In our terminals an M2.5 x 0.45 screw bears on a fixed brass tongue. The part wanted is the moving one that the screw draws toward its head, to squeeze the wire on the tongue's other side.

All depths are behind the terminal's front face. The tongue is 2.4 mm wide and lies from 8.7 to 9.5. The wire, 0.5 to 1.8 mm thick, enters from one end through an opening 2.8 wide, from 9.5 to 11.9. The plastic pocket measures 4.6 across and 4.7 along the wire, centred on the screw, with its floor at 12.6. On the entry side a slot 1.3 long goes on to 14.4. The underside of the screw's head is at 4.2 when the tip bears.

Torque is 0.5 N m, about 1,000 N. No wire may slip in behind the part once it has risen. Make 2,500,000 a year.

The force has to close round the tongue, so the part is a box folded from 0.7 mm steel strip, 4.4 mm square in plan and 5.5 high. The pocket's walls stop it turning.

One thickness would give the thread only 1.6 pitches. The ends therefore lap, and the thread runs through 1.4 mm of steel, about three pitches. The window is 3.3 mm high: 2.4 of travel, 0.8 of tongue and 0.1 of play. The floor then closes right onto the tongue, for the thinnest wire.

A guard 3.0 mm wide hangs 1.7 mm below the floor, in the slot. With the cage fully up it reaches 11.9 and shuts the opening. Making room for it leaves 3.2 mm of each side at the floor: 1,000 / (2 x 3.2 x 0.7) = 220 MPa. That is near the yield of soft strip, and the floor's bending is worse. Across the 3.0 mm between the sides, held at both ends, a thick wire makes 1,000 x 3.0 / 8 = 375 N mm; at the sides, where the floor too is only 3.2 mm long, 3.2 x 0.7² / 6 = 0.26 mm³ has to carry that, at about 1,400 MPa. Soft strip would fold, so the cage is case-hardened after tapping, then zinc plated and baked within four hours, since hydrogen from the plating cracks hardened steel under load. Whether the hardened floor holds is to be tested, with the thickest wire at full torque.

The part in build123d (millimetres):

```python
"""Cage. Y = 0 is the underside of its floor, 12.6 behind the terminal's front face when the cage is down; Y runs toward the screw's head, Z toward the wire's entry."""

from build123d import *

PLAY = 0.1
ENTRY = (9, 11.9)
SCREW_D = 2.5
THROAT = 9.5
STRIP_T = 0.8
CAGE_LONG = 4.4
CAGE_WIDE = 4.4
CAGE_T = 0.7
CAGE_R = 0.35
LAP_GAP = 0.1
LAP_ENDS = (1.38, -2)
CAGE_TRAVEL = ENTRY[1] - THROAT
CAGE_WINDOW, CAGE_NUT = CAGE_TRAVEL + STRIP_T + PLAY, 2 * CAGE_T + LAP_GAP
CAGE_HIGH = CAGE_T + CAGE_WINDOW + CAGE_NUT
GUARD_WIDE, GUARD_DROP, GUARD_ROOM, CAGE_CHEEK = 3, CAGE_TRAVEL - CAGE_T, 1.2, 2.3
CAGE_SIDE, LAPS = (CAGE_WIDE - CAGE_T) / 2, (CAGE_HIGH - CAGE_NUT + CAGE_T / 2, CAGE_HIGH - CAGE_T / 2)
CAGE_PATH = [(LAP_ENDS[0], LAPS[0]), (-CAGE_SIDE, LAPS[0]), (-CAGE_SIDE, CAGE_T / 2), (CAGE_SIDE, CAGE_T / 2), (CAGE_SIDE, LAPS[1]), (LAP_ENDS[1], LAPS[1])]
GUARD_PATH = [(0, CAGE_T / 2), ((CAGE_LONG - CAGE_T) / 2, CAGE_T / 2), ((CAGE_LONG - CAGE_T) / 2, -GUARD_DROP)]


def figure(points):
    """A closed outline with its corners rounded."""
    with BuildSketch() as s:
        Polygon(*[p[:2] for p in points], align=None)
        for x, y, r in [p for p in points if len(p) > 2 and p[2] > 0]:
            fillet(s.vertices().sort_by_distance((x, y, 0))[0], r)
    return s.sketch


def band(path, wide, radius=0):
    """A band along a middle line that bends with this radius."""
    ways = [(Vector(b) - Vector(a)).normalized() for a, b in zip(path, path[1:])]
    sides = {1: [], -1: []}
    for p, a, b in zip(path, ways[:1] + ways, ways + ways[-1:]):
        mitre = (a + b).rotate(Axis.Z, 90) / (1 + a.dot(b))
        turn = a.cross(b).Z
        for side, edge in sides.items():
            q = Vector(p) + mitre * side * wide / 2
            edge.append((q.X, q.Y, radius + (-wide if side * turn > 0 else wide) / 2 if radius and abs(turn) > 1e-6 else 0))
    return figure(sides[1] + sides[-1][::-1])


def guard_plate():
    with BuildSketch() as s, Locations((0, -GUARD_DROP)):
        RectangleRounded(GUARD_WIDE, GUARD_DROP - CAGE_R - PLAY, CAGE_R, align=(Align.CENTER, Align.MIN))
    return s.sketch


# Folded strip, tapped through its lapped ends; the guard shuts the wire opening behind the rising floor. Y runs along the screw
neck, front, back = CAGE_WIDE / 2 - CAGE_T - CAGE_R, CAGE_LONG / 2, -CAGE_LONG / 2
with BuildPart() as guard:
    with BuildSketch(Plane.ZY):
        add(band(GUARD_PATH, CAGE_T, CAGE_R + CAGE_T / 2))
    extrude(amount=neck, both=True)
    with BuildSketch(Plane.XY.offset(front - CAGE_T)):
        add(guard_plate())
    extrude(amount=CAGE_T)
with BuildPart() as p:
    with BuildSketch():
        add(band(CAGE_PATH, CAGE_T, CAGE_R + CAGE_T / 2))
    extrude(amount=front, both=True)
    with BuildSketch(Plane.ZY):
        add(figure([(back, 0), (front - GUARD_ROOM, 0), (front - GUARD_ROOM, CAGE_T + CAGE_R), (front, CAGE_CHEEK), (front, CAGE_HIGH), (back, CAGE_HIGH)]))
    extrude(amount=CAGE_WIDE, both=True, mode=Mode.INTERSECT)
    add(guard.part)
    with Locations((0, CAGE_HIGH - CAGE_NUT / 2, 0)):
        Cylinder(SCREW_D / 2, CAGE_NUT + 2 * CAGE_R, rotation=(90, 0, 0), mode=Mode.SUBTRACT)

result = p.part
```
